The cold-water tank of a chiller measures 370 × 324 × 510 mm outside. This piece closes its back, 370 mm wide, and one adjoining side.

Positions on the back run from the tank's opposite side and from its underside.

- Below: a floor plate of 370 × 324 × 1.2 mm.
- A second wall piece, 1.2 mm thick, closes the front over its full width. Its side leg stops 1.2 mm short of the tank's rear face.
- Two 22.2 mm refrigerant pipes leave through the back at 219 and 277 mm, 475 mm up. They belong to a brazed evaporator that is lowered in whole, and need rubber edging.
- A 20 mm probe boss sits at 22 mm, 73 mm up.
- The overflow's lip is 447.5 mm up.
- Two lugs inside the back each carry 25 N, 11 mm from the wall.
- Water at 10 to 25 °C, up to the overflow's lip.
- Yearly need: 600.

Two sides in one piece means one fold in place of a welded corner: with the second wall piece, the tank has two upright seams instead of four. The sheet is 1.2 mm stainless 304, laser-cut, folded with an inside radius of 1.2 mm, and passivated after the tank is welded.

It stands on the floor plate, so it is 508.8 mm high. The side leg starts 1.2 mm behind the tank's front face, where the front wall's edge covers it.

The evaporator arrives with its pipes already brazed on, so closed holes would not let it in. Two slots, open at the top, do. They are 30 mm wide, which leaves 3.9 mm on each side of a pipe for the edging. Their round feet lie 460 mm up, 12.5 mm above the overflow's lip, so water leaves by the overflow first.

The probe's hole is 20.2 mm, a close fit for welding. Up to the overflow's lip the water presses on the foot of the wall with 9.81 × 0.45 = 4.4 kPa; how far the sides bulge is to be tested.

The model, in OpenSCAD:

```openscad
// Far tank wall.

$fn = 96;

WELD_PLAY = 0.2;  // of a pipe in the hole that it is welded into
TANK_X = [-127, 243];
TANK_Y = [-420, -96];
TANK_Z = [120, 630];
TANK_T = 1.2;
FOAM_T = 8;
TANK = [TANK_X[0], TANK_Y[0], TANK_Z[0]];  // the origin of its pieces
TANK_W = TANK_X[1] - TANK_X[0];
TANK_L = TANK_Y[1] - TANK_Y[0];
TANK_H = TANK_Z[1] - TANK_Z[0];
PROBE_X = -105;
PROBE_BOSS = 20;
PUMP_Z = 193;  // on its axis
EVAPORATOR_EXIT_Z = 595;
FEED_X = 150;
VAPOUR_X = 92;
HEADER_SLOT = 30;
eps = 0.01;

// The section of the folded sheet, with an inside bend radius of t.
module folded(t) {
    centre = [TANK_W - 2 * t, TANK_L - 2 * t];
    step = 360 / $fn;
    polygon([
        [TANK_W, t],
        for (a = [0 : step : 90]) centre + 2 * t * [cos(a), sin(a)],
        [0, TANK_L],
        [0, TANK_L - t],
        for (a = [90 : -step : 0]) centre + t * [cos(a), sin(a)],
        [TANK_W - t, t]
    ]);
}

// An upright slot, d wide, with its end centres length apart.
module slot(length, d) {
    hull()
        for (y = [-length / 2, length / 2])
            translate([0, y]) circle(d = d);
}

// Every opening through the wall and its foam.
module tank_holes(play, slot_w) {
    through = FOAM_T + TANK_T;
    translate([0, TANK_L + FOAM_T, 0])
        rotate([90, 0, 0])
            linear_extrude(through + eps) {
                translate([PROBE_X - TANK[0], PUMP_Z - TANK[2]])
                    circle(d = PROBE_BOSS + play);
                for (x = [FEED_X, VAPOUR_X])  // the evaporator drops into these
                    translate([x - TANK[0], TANK_H])
                        slot(2 * (TANK_Z[1] - EVAPORATOR_EXIT_Z), slot_w);
            }
}

difference() {
    translate([0, 0, TANK_T])
        linear_extrude(TANK_H - TANK_T)
            folded(TANK_T);
    tank_holes(WELD_PLAY, HEADER_SLOT);
}
```
